Four fingers and their drives hang on one piece across a prosthetic hand. From the wrist's origin (x to the thumb, y to the back, z to the fingers), the knuckle axes lie at (28.5, 2, 96), (7.5, 5, 98), (-14, 3, 97) and (-34, -2, 92), fanned 2.5, 0, -4.5 and -7 degrees and rolled -5, 0, 4 and 8. Under each axis an 8 x 10 mm finger tenon, centred 2.5 mm behind it, reaches 18.6 mm down; the knuckle's shoulder rests on the block 6 mm down, and the tenon's M2 cross thread lies 15.8 mm down. A 15 mm wide drive seats 19 mm down; its 9.46 mm spigot and 7.46 mm moving nut lie 11 mm in front, its two M2 threads 7.5 mm in front at ±5.6. Chassis posts, 5 mm wide, end at z = 80 under M2.5 screws at (17.5, 9.5), (-2.5, 9.5) and (-22.5, 7). M2 cover screws enter at (39, 7, 81.5) and (-43, -1, 78.5). Their 1.6 mm cover laps the block's back up to a plane that crosses the wrist's axis at z = 85 and rises 3.5 degrees toward the thumb. Each drive pushes up with 430 N; the knuckles take 500 N downward. 150 a year.

Four stations at four angles would waste most of a milled billet. I cast the block in A356 by the lost-wax process, and machine each station on an angle plate.

A drive that pulls its finger shut pushes itself up into the block. The milled seat takes those 430 N at about 5 MPa, and the two M2 screws only hold the drive in place. The spigot's bore is 9.5 mm, and the nut's way is 7.9 mm, so the nut is guided by its drive and never rubs here. A rounded lobe on the palm side gives 5 mm of metal over each drive.

The tenons sit in mortises with 0.12 mm of play, each held by one M2 screw from the back, so a finger can be changed. Level seats at z = 80 meet the posts, with 5 mm of metal under the screw heads.

The part in build123d (millimetres):

```python
"""Knuckle block."""

import math
from build123d import *

FINGERS = {
    "index": (28.5, 2, 96, 2.5, -5, 36, 50, 8),
    "middle": (7.5, 5, 98, 0, 0, 44, 50, 8),
    "ring": (-14, 3, 97, -4.5, 4, 40, 44, 8),
    "little": (-34, -2, 92, -7, 8, 36, 39, 8),
}
KNUCKLE_W = 8
HORN_BACK = 12.6
TENON_Y = 2.5
TENON_L = 10
TENON_R = 2.2
TENON_SCREW_Z = -15.8
TENON_PLAY = 0.12
SCREW_Y = -11
HOUSING_TOP = -19
HOUSING_W = 15
HOUSING_FRONT = -17.5
HOUSING_BACK = -5.3
HOUSING_R = 6
SPIGOT_D = 9.5
SPIGOT_H = 1.5
HOUSING_SCREWS = [(-5.6, -7.5), (5.6, -7.5)]
NUT_WAY = 7.9
BAND_Z, LOBE_Z, LEDGE_Z, BAND_FRONT, LOBE_BOSS_D, LOBE_BOSS_H = -6, -14, -15.2, -4.8, 11, 0.6
HORN_RIB_H, HORN_RIB_LEAN, HORN_RIB_L = 0.5, 13, 26
STATION_EDGES = [50, 17.5, -2.5, -22.5, -50]
BAND_FLUTE_D, BAND_FLUTES = 5, [(-0.6, 84.4), (-0.2, 84.4), (-3.6, 82.8)]  # y, z
BLOCK_SCREWS, BLOCK_SEAT_Z, BLOCK_SCREW_Z, TENON_SEAT_Y, SUNK, COVER_THREADS = [(17.5, 9.5), (-2.5, 9.5), (-22.5, 7)], 80, 85, 10, 1, (4.6, 7.5)
PALM = [(-3, -22, 21, -25, 25, 2, 0), (3, -25, 25, -25, 25, 2, 0), (10, -29.5, 31, -25, 24.5, 2.4, 0.5), (20, -34.5, 36.5, -23.5, 24.5, 3.2, 2.8),
        (35, -38.5, 39, -21, 25, 4, 4.4), (55, -40.5, 40, -18.5, 25.5, 4.5, 5.5), (70, -42, 40, -17.3, 23, 5, 6.4), (84, -43, 40, -16, 17.5, 5.5, 6.4),
        (92, -43, 40, -16, 16.5, 5.5, 6.4)]
PALM_CROWN = 5
PALM_SLOPE = 3.5
COVER_TOP = 85
BLOCK_PLAN, BLOCK_SPIGOT = (0, -43, 40, -16, 17.5, 5.5, 6.4), (0, -40.4, 38.2, -14.3, 15.2, 5.5, 6.4)
POST_W = 5
POST_FRONT = 3
UP = (Align.CENTER, Align.CENTER, Align.MIN)
CUT = Mode.SUBTRACT


def station(name):
    x, y, z, fan, roll = FINGERS[name][:5]
    return Pos(x, y, z) * Rot(0, fan, 0) * Rot(0, 0, roll)


def eased(rows, steps, count):
    """Rows at even steps, on curves that pass through the given ones and never overshoot them."""
    rates = [[(v - u) / h for u, v in zip(a, b)] for a, b, h in zip(rows, rows[1:], steps)]
    slopes = [rates[0], *([2 * p * q / (p + q) if p * q > 0 else 0 for p, q in zip(a, b)] for a, b in zip(rates, rates[1:])), rates[-1]]
    out = []
    for i in range(count):
        s, k = i * sum(steps) / (count - 1), 0
        while k < len(steps) - 1 and s > steps[k]:
            s, k = s - steps[k], k + 1
        t, h = s / steps[k], steps[k]
        out.append([(1 + 2 * t) * (1 - t) ** 2 * a + t * (1 - t) ** 2 * h * p + t * t * (3 - 2 * t) * b + t * t * (t - 1) * h * q
                    for a, b, p, q in zip(rows[k], rows[k + 1], slopes[k], slopes[k + 1])])
    return out


def even(rows, count):
    return eased(rows, [math.hypot(b[0] - a[0], max(abs(v - u) for u, v in zip(a[1:5], b[1:5]))) for a, b in zip(rows, rows[1:])], count)


def oval(angle, fullness):
    """A point on the unit oval: 2 is a circle, 6 nearly a square."""
    c, s = math.cos(math.radians(angle)), math.sin(math.radians(angle))
    r = (abs(c) ** fullness + abs(s) ** fullness) ** (-1 / fullness)
    return r * c, r * s


def row_point(row, angle):
    z, x0, x1, y0, y1, fullness, arch = row
    u, v = oval(angle, fullness)
    x = (x0 + x1 + u * (x1 - x0)) / 2
    return Vector(x, (y0 + y1 + v * (y1 - y0)) / 2 - arch * ((x - PALM_CROWN) / 40) ** 2, z)


def hoop(points):
    return Wire([Edge.make_spline(points, periodic=True, parameters=list(range(len(points) + 1)))])


def spot(rows, z, angle, inset=0):
    """A place on a body's surface: z points out of it, y along the body."""
    fine = even(rows, 600)
    k = min(range(1, 599), key=lambda i: abs(fine[i][0] - z))
    across = row_point(fine[k], angle + 1) - row_point(fine[k], angle - 1)
    out = across.cross(row_point(fine[k + 1], angle) - row_point(fine[k - 1], angle)).normalized()
    return Plane(row_point(fine[k], angle) - out * inset, across, out).location


def above(height, draft=0):
    """All above a plane that rises toward the thumb as the knuckles do."""
    return Solid.make_box(200, 200, 60, Plane((-100, -100, 0))).moved(Pos(0, 0, height) * Rot(draft, -PALM_SLOPE, 0))


def between(x0, x1, y0, y1, z0, z1):
    return Solid.make_box(x1 - x0, y1 - y0, z1 - z0, Plane((x0, y0, z0)))


def peg(d, start, way, length):
    return Solid.make_cylinder(d / 2, length, Plane(start, z_dir=way))


def turned_solid(profile):
    """Diameters and heights, turned about z."""
    return Solid.revolve(Face(Wire.make_polygon([(d / 2, 0, z) for d, z in profile])), 360, Axis.Z)


def tapped(d, pitch, depth):
    """A blind tapped hole down from z = 0: the thread at its major diameter, then the drill's run-out and point."""
    core, end = d - pitch, -depth - 2 * pitch
    return turned_solid([(0, 0), (d, 0), (d, -depth), (core, -depth), (core, end), (0, end - 0.3 * core)])


def countersunk(d, depth, over=3, sunk=0):
    """The seat of an ISO 10642 screw whose head ends at z = 0; the cone runs on by sunk."""
    head, hole = 2.24 * d, round(1.1 * d + 0.04, 1)
    return turned_solid([(0, sunk + over), (head + 2 * sunk, sunk + over), (head + 2 * sunk, sunk), (hole, (hole - head) / 2), (hole, -depth), (0, -depth)])


def plan_prism(row):
    return Solid.extrude(Face(hoop([row_point(row, 270 + 9 * k) + Vector(0, 0, 60) for k in range(40)])), (0, 0, 50))


def station_slab(name, y0, z0, z1):
    """One finger's share of the knuckle block, between two of its heights."""
    k = list(FINGERS).index(name)
    return between(-30, 30, y0, 40, z0, z1).moved(station(name)) & between(STATION_EDGES[k + 1], STATION_EDGES[k], -50, 50, 0, 150)


def horn_rib(name):
    """The half-round rib that carries on the line of a knuckle's back, down over the block's band toward the cover."""
    rib = peg(KNUCKLE_W, (0, 0, 2), (0, 0, -1), HORN_RIB_L).moved(Pos(0, HORN_BACK - KNUCKLE_W / 2 + HORN_RIB_H, BAND_Z) * Rot(HORN_RIB_LEAN, 0, 0))
    return (rib - between(-10, 10, 0, 20, BAND_Z, 0)).moved(station(name))


COVER_SCREWS = [spot(PALM, 81.5, 33), spot(PALM, 78.5, 159)]


def block_casting(stock=0):
    """The knuckle block as it is cast, with stock on the drives' seats."""
    with BuildPart(mode=Mode.PRIVATE) as block:
        for name in FINGERS:
            add(station_slab(name, -40, HOUSING_TOP, LEDGE_Z) & plan_prism(BLOCK_SPIGOT))
            if stock:
                add(Solid.extrude(tower_outline().face(), (0, 0, -stock)).moved(station(name) * Pos(0, 0, HOUSING_TOP)) & plan_prism(BLOCK_SPIGOT))
            add(station_slab(name, BAND_FRONT, LEDGE_Z, BAND_Z) & plan_prism(BLOCK_SPIGOT))
            add(station_slab(name, BAND_FRONT, HOUSING_TOP, BAND_Z) & plan_prism(BLOCK_PLAN) & above(COVER_TOP))
            # Lobe and boss round the nut
            with BuildSketch(Plane(station(name) * Pos(0, BAND_FRONT + 1, LOBE_Z))) as lobe:
                Rectangle(HOUSING_W + 2, BAND_FRONT + 1 - HOUSING_FRONT, align=(Align.CENTER, Align.MAX))
                fillet(lobe.vertices().group_by(Axis.Y)[0], 6.5)
            extrude(amount=-2)
            with Locations(station(name) * Pos(0, SCREW_Y, LOBE_Z)):
                Cone(LOBE_BOSS_D / 2, LOBE_BOSS_D / 2 - LOBE_BOSS_H, LOBE_BOSS_H, align=UP)
            add(horn_rib(name) & above(COVER_TOP))
        # A flute in the band's face between each two fingers
        for x, (y, z) in zip(STATION_EDGES[1:], BAND_FLUTES):
            add(peg(BAND_FLUTE_D, (x, y, z), (0, 0, 1), 20), mode=CUT)
    return block.part


def mortise():
    with BuildSketch(mode=Mode.PRIVATE) as sketch:
        with Locations((0, TENON_Y - TENON_PLAY / 2)):
            RectangleRounded(KNUCKLE_W + TENON_PLAY, TENON_L + TENON_PLAY, TENON_R)
    return sketch.sketch


def post_seats():
    with BuildSketch(mode=Mode.PRIVATE) as sketch:
        with Locations([(x, y - POST_FRONT - 1.2) for x, y in BLOCK_SCREWS]):
            RectangleRounded(POST_W + 1, 20, 2.1, align=(Align.CENTER, Align.MIN))
    return sketch.sketch


def tower_outline():
    with BuildSketch(mode=Mode.PRIVATE) as sketch:
        with Locations((0, HOUSING_BACK)):
            Rectangle(HOUSING_W, HOUSING_BACK - HOUSING_FRONT, align=(Align.CENTER, Align.MAX))
        fillet(sketch.vertices().group_by(Axis.Y)[0], HOUSING_R)
    return sketch.sketch


with BuildPart() as block:
    add(block_casting())
    for name in FINGERS:
        seat = station(name) * Pos(0, 0, HOUSING_TOP)
        with BuildSketch(Plane(seat)):
            add(mortise())
            with Locations((0, SCREW_Y)):
                Circle(NUT_WAY / 2)
        extrude(amount=15, mode=CUT)
        with Locations(seat * Pos(0, SCREW_Y, 0)):
            Cylinder(SPIGOT_D / 2, SPIGOT_H + 0.2, align=UP, mode=CUT)
        with Locations([station(name) * Pos(x, y, LOBE_Z) for x, y in HOUSING_SCREWS]):
            add(countersunk(2, 6, 0.05, SUNK - 0.1), mode=CUT)
        with Locations(station(name) * Pos(0, TENON_SEAT_Y, TENON_SCREW_Z) * Rot(-90, 0, 0)):
            add(countersunk(2, 4, 2, SUNK), mode=CUT)
    for x, y in BLOCK_SCREWS:
        add(peg(2.8, (x, y, 60), (0, 0, 1), 40), mode=CUT)
        add(peg(5, (x, y, BLOCK_SCREW_Z), (0, 0, 1), 10), mode=CUT)
    # Level seats for the chassis' posts
    with BuildSketch(Plane.XY.offset(BLOCK_SEAT_Z)):
        add(post_seats())
    extrude(amount=-12, mode=CUT)
    for seat, depth in zip(COVER_SCREWS, COVER_THREADS):
        with Locations(seat * Pos(0, 0, -1)):
            add(tapped(2, 0.4, depth), mode=CUT)

result = block.part
```
